This gear turns a steered drive wheel and joins its fork to a slewing ring. Taking the ring's lower face as datum, the ring has a 55 mm bore and eight M5 threads on a 65 mm circle; the fork's top face lies 24 mm below, with a 48 mm bore and matching holes. A pinion of module 2, 20 teeth and 20° runs at 100 mm centres, 1.5 to 18.5 mm below the datum. Fixed stop pins and a home switch stand above the gear at 70 mm radius and must meet an 8 mm pin in it. Steering is rated at 50 N m and peaks at 130 N m, the wheel's leads pass up the middle, and grease is present. A fixed cover holds the grease; its floor lies 20.5 to 23 mm below the datum and has an 85 mm hole, through which the gear reaches the fork. Yearly need: 480.

At 100 mm centres a 20-tooth pinion of module 2 asks for 80 teeth. The peak tooth force is 130 / 0.08 = 1,625 N. Over the 15.5 mm in mesh that is 1,625 / (15.5 x 2) = 52 MPa, or about 115 at the root with the form factor, so the roots need no hardening in C45. The flanks are nearer their limit: at the pitch point they see 190 x 2.5 x √(1,625 / (15.5 x 40) x 1.25) = 860 MPa at the peak, and 533 at the rated 50 N m. Unhardened C45 bears about 550 for good and 1.6 times that, 880, in rare peaks, so it will do, but with little to spare.

The blank is turned, drilled and then hobbed. A 54.96 mm spigot rises 5 mm into the ring and a 47.96 mm one drops 4 mm into the fork, so the screws needn't centre anything. An 84 mm boss fills the height down to the fork and turns 0.5 mm clear of the cover's hole, and eight 5.5 mm holes let one set of long screws clamp fork, gear and ring together.

A 40 mm bore leaves room for the leads. The pin's 8 mm H7 hole lies inside the tooth roots, with 3.5 mm of metal between.

The part in CadQuery (millimetres):

```python
"""Steering gear. z = 0 is the underside of the teeth; the slewing ring's lower face, the brief's datum, lies at z = 19."""

import math
import cadquery as cq

SLEW = dict(bore=55, inner_pcd=65, screws=8)
MODULE = 2
GEAR_TEETH = 80
GEAR_W = 16
BACKLASH = 0.1
GEAR_BOSS = dict(d=84, h=5, pilot=48)
LEAD_BORE = 40
PIN_R = 70
PIN_D = 8
CLEAR = {3: 3.4, 4: 4.5, 5: 5.5, 6: 6.6, 8: 9, 10: 11}


def teeth(count, width):
    """Involute spur teeth of 20 degrees, one of them on +x."""
    pitch = MODULE * count / 2
    base, root, tip = pitch * math.cos(math.radians(20)), pitch - 1.25 * MODULE, pitch + MODULE
    middle = (root + tip) / 2

    def involute(r):
        return math.sqrt((r / base) ** 2 - 1) - math.acos(base / r)

    def at(r, side, k):
        half = (math.pi * MODULE / 2 - BACKLASH) / (2 * pitch) + involute(pitch) - involute(r)
        a = 2 * math.pi * k / count + side * half
        return r * math.cos(a), r * math.sin(a)

    outline = cq.Workplane("XY").moveTo(*at(root, -1, 0))
    for k in range(count):
        if k:
            outline = outline.lineTo(*at(root, -1, k))
        outline = (
            outline.threePointArc(at(middle, -1, k), at(tip, -1, k))
            .lineTo(*at(tip, 1, k))
            .threePointArc(at(middle, 1, k), at(root, 1, k))
        )
    return outline.close().circle(LEAD_BORE / 2).extrude(width)


def gear_hub():
    """A spigot above centres it in the slewing ring, and one below centres the fork."""
    top, bottom = GEAR_W + 3, -GEAR_BOSS["h"]
    bore, boss = LEAD_BORE / 2, GEAR_BOSS["d"] / 2
    pilot, spigot = GEAR_BOSS["pilot"] / 2 - 0.02, SLEW["bore"] / 2 - 0.02
    section = [
        (bore, bottom - 3),
        (bore + 1, bottom - 4),
        (pilot - 0.8, bottom - 4),
        (pilot, bottom - 3.2),
        (pilot, bottom),
        (boss - 0.5, bottom),
        (boss, bottom + 0.5),
        (boss, GEAR_W),
        (38, GEAR_W),
        (38, top),
        (spigot, top),
        (spigot, top + 4.2),
        (spigot - 0.8, top + 5),
        (bore + 1, top + 5),
        (bore, top + 4),
    ]
    return cq.Workplane("XZ").polyline(section).close().revolve(360, (0, 0), (0, 1))


def make_steering_gear():
    screws = (
        cq.Workplane("XY", origin=(0, 0, -GEAR_BOSS["h"]))
        .polarArray(SLEW["inner_pcd"] / 2, 22.5, 360, SLEW["screws"])
        .circle(CLEAR[5] / 2)
        .extrude(GEAR_BOSS["h"] + GEAR_W + 3)
    )
    home = cq.Workplane("XY").center(-PIN_R, 0).circle(PIN_D / 2).extrude(GEAR_W)  # H7
    return teeth(GEAR_TEETH, GEAR_W).union(gear_hub()).cut(screws).cut(home)


result = make_steering_gear()
```
